Two plastic halves of a robot's head meet in a joint that crosses the flat on its crown, and this piece ties them together there. The flat is 92 mm across. Each half offers two M4 threads, 30 mm apart; the two pairs are 22 mm apart across the joint. The rectangle's centre lies 24 mm ahead of the flat's centre. A hat covers it all and leaves a space 120 mm across and 15 high. The halves must come apart for work on the lamps inside. 100 a year.

All that's needed is a strap across the joint, thin enough to vanish under the hat. I laser-cut it from 2 mm 5052 aluminium, which needs no coating in this dry spot, and tumble it so that the edges don't catch the hat's lining.

Four 4.5 mm holes on 30 by 22 mm match the threads and leave 0.25 mm all round for the scatter of two moulded halves. The outline is 46 by 38 mm, which puts 8 mm of metal round each hole's centre, enough to seat an M4 button head of 7.6 mm.

The corners are rounded to 8 mm. The plate sits well forward on the flat, and square corners would stick out almost 3 mm past its edge; rounded, they end within 0.3 mm of it.

CAD program (OpenSCAD, mm):

```openscad
// Crown plate. Its origin is the middle of its underside, 24 mm ahead (-y) of the flat's centre, from which CROWN_SCREWS are measured.

$fn = 96;

CROWN_SCREWS = [for (y = [-35, -13], x = [-15, 15]) [x, y]];
SHEET_T = 2;
CLEAR_4 = 4.5;  // M4 clearance hole

CROWN_Y = (CROWN_SCREWS[0].y + CROWN_SCREWS[3].y) / 2;
SIZE = [46, 38];
CORNER_R = 8;

module rounded_rectangle(size, r) {
    offset(r = r)
        square([size.x - 2 * r, size.y - 2 * r], center = true);
}

linear_extrude(height = SHEET_T)
    difference() {
        rounded_rectangle(SIZE, CORNER_R);
        for (p = CROWN_SCREWS)
            translate([p.x, p.y - CROWN_Y])
                circle(d = CLEAR_4);
    }
```
